Behind a welding robot stands a junction box whose tray has a floor and two sides, but no top, front or back; the part wanted closes all three and lifts off upward for service. Heights are from the floor's underside, other sizes from the box's centre. The sides stand 128 mm out and end 200 mm up. Their lips lie in planes 133 mm to front and back, with M4 threads 114 mm to each side at heights of 40 and 164 mm. Foam edging rises to 202.8 mm along the sides and stands out to 134.4 mm at the floor's front and back edges. An M6 earth stud goes through the back, 60 mm toward one side and 60 mm up. Dust and dripping water must stay out. Yearly need: 100.

Three open faces in a row suggest one strip folded twice: a top with a front and a back hanging from it. I make it from 2 mm DC01 sheet, laser-cut and bent with a 2 mm inside radius. It needs no welded corners, since the tray's own sides close the ends.

The front and back are 266 mm apart inside, so they lie flat on the lips and press the floor foam back by 1.4 mm. The underside of the top is at 202 mm and squeezes the side foam by 0.8 mm.

Both skirts run 6 mm below the tray's floor. Water running down them drips off beneath the joint and not into it.

Four 4.5 mm holes in each skirt match the M4 threads. A 6.6 mm hole in the back takes the earth stud, because a painted hood resting on foam has no reliable earth of its own. With the screws out, the hood lifts far enough to undo its earth lead, and then straight off.

The model, in FreeCAD:

```python
"""Box hood."""

import FreeCAD as App
import Part
from FreeCAD import Vector

CLEAR = {3: 3.4, 4: 4.5, 5: 5.5, 6: 6.6, 8: 9, 10: 11, 12: 13.5, 16: 17.5, 20: 22}
BOX = (256, 270, 204)
BOX_T = 2
BOX_BEND = 2
BOX_DRIP = 6


def block(x0, x1, y0, y1, z0, z1):
    return Part.makeBox(x1 - x0, y1 - y0, z1 - z0, Vector(x0, y0, z0))


def round_top(body, r):
    """Round the two top edges that run along x."""
    top = body.BoundBox.ZMax
    edges = [e for e in body.Edges if abs(e.CenterOfMass.z - top) < 0.01 and abs(e.CenterOfMass.y) > 1]
    return body.makeFillet(r, edges)


BOX_X = BOX[0] / 2
BOX_Y = BOX[1] / 2
BOX_SCREWS = [(side * (BOX_X - 14), z) for side in (-1, 1) for z in (40, BOX[2] - 40)]
HOOD_EARTH = (60, 60)


def make_box_hood():
    t, r = BOX_T, BOX_BEND
    outside = round_top(block(-BOX_X, BOX_X, -BOX_Y, BOX_Y, -BOX_DRIP, BOX[2]), r + t)
    inside = round_top(block(-BOX_X - 1, BOX_X + 1, t - BOX_Y, BOX_Y - t, -BOX_DRIP - 1, BOX[2] - t), r)
    hood = outside.cut(inside)

    along_y = Vector(0, 1, 0)
    holes = [Part.makeCylinder(CLEAR[4] / 2, BOX[1] + 2, Vector(x, -BOX_Y - 1, z), along_y) for x, z in BOX_SCREWS]
    x, z = HOOD_EARTH
    holes.append(Part.makeCylinder(CLEAR[6] / 2, BOX_Y + 1, Vector(x, 0, z), along_y))
    return hood.cut(holes)


result = make_box_hood()
Part.show(result)
```
